A battery toy's small DC motor drives a gear train. This pinion takes the motor's torque to the first wheel. Distances run along the shaft from the motor's front face.
- Shaft: 2.0 mm steel with a straight knurl, ending at 9.5 mm. The motor's nose boss reaches 1.6 mm.
- Mating wheel: nylon, 28 teeth, module 0.5, 20 degree pressure angle, profile shift −0.35, face from 5.75 to 8.25 mm, centre distance 9.0 mm. The backlash is already taken off the wheel.
- Reduction: 3.5 to 1.
- Room: a bore 5.7 mm across round the shaft, open to 11.5 mm.
- Load: up to 2.9 mN m at stall, about 10,000 rpm free.
- It must find its own depth when pressed on by hand tool.
- Dry indoor use, 100,000 a year.

The ratio and the 28-tooth wheel fix eight teeth. So few teeth would be badly undercut, so they take a profile shift of +0.35, which matches the wheel and keeps the centres at 9.0 mm. The tips are then 5.25 mm across and clear the 5.7 mm bore.

Acetal, injection moulded, runs well against nylon. At stall the tooth force is only 2.9 mN m / 2 mm = 1.5 N.

The bore is 1.96 mm for a press fit on the knurled shaft, with a 0.2 mm lead-in. It is blind and 4.4 mm deep, so the shaft bottoms in it and sets the depth without a gauge. A 1 mm floor closes the end, and the pin gate sits in its middle, away from the teeth. About 0.5 mm of wall remains between bore and tooth root. The teeth run the whole 5.4 mm, from 5.1 to 10.5 mm, so they overlap the wheel on both sides. Tooth roots have a 0.2 mm radius.

CAD program (CadQuery, mm):

```python
"""Motor pinion. z = 0 is its closed end, 10.5 mm from the motor's front face, and z runs toward the motor."""

import math
import cadquery as cq

GRIP = 0.04
CASE_HALF = 19
CASE_WALL = 1.5
MOTOR_LONG = 25
AXLE_D = 2
MOTOR_SHAFT = 9.5
MODULE = 0.5
SHIFT = 0.35
TOOTH_ROOT_R = 0.2                               # radius at the roots of all gear teeth
STAGES = ((8, 28, 88), (10, 30, 25), (10, 30, -12), (10, 32, -81))   # pinion teeth, wheel teeth, way to the wheel: 100.8 to 1
MOTOR_PINION = (12.6, 18)


def polar(radius, degrees):
    return radius * math.cos(math.radians(degrees)), radius * math.sin(math.radians(degrees))


CASE_INSIDE = CASE_HALF - CASE_WALL
MOTOR_FRONT = MOTOR_LONG - CASE_INSIDE


def gear(teeth, shift, long):
    """Involute teeth of 20 degrees with rounded roots, the first on the x axis; the backlash comes off the wheels."""
    angle, pitch = math.radians(20), MODULE * teeth / 2
    base, root, tip = pitch * math.cos(angle), pitch - MODULE * (1.3 - shift), pitch + MODULE * (shift + 0.9)

    def half(r):
        roll = math.acos(min(base / r, 1))
        return math.degrees((math.pi / 2 + 2 * shift * math.tan(angle)) / teeth + math.tan(angle) - angle - math.tan(roll) + roll)

    profile = cq.Workplane("XY").moveTo(*polar(root, -half(base)))
    for way in (360 * k / teeth for k in range(teeth)):
        rise, fall = ([polar(r, way + side * half(r)) for r in (base, (base + tip) / 2, tip)] for side in (-1, 1))
        heel, on = (polar(root, way + turn) for turn in (half(base), 360 / teeth - half(base)))
        profile = (
            profile.lineTo(*rise[0])
            .threePointArc(rise[1], rise[2])
            .lineTo(*fall[2])
            .threePointArc(fall[1], fall[0])
            .lineTo(*heel)
            .lineTo(*on)
        )
    return (
        profile.close()
        .extrude(long)
        .edges("|Z")
        .filter(lambda e: math.hypot(e.Center().x, e.Center().y) < (root + base) / 2)
        .fillet(TOOTH_ROOT_R)
    )


top, floor = MOTOR_PINION[1] - MOTOR_PINION[0], MOTOR_PINION[1] - MOTOR_FRONT - MOTOR_SHAFT   # the shaft bottoms in a blind bore
bore = AXLE_D - GRIP

result = (
    gear(STAGES[0][0], SHIFT, top)
    .faces(">Z")
    .workplane(origin=(0, 0, 0))
    .cskHole(bore, bore + 2 * 0.2, 90, depth=top - floor)
)
```
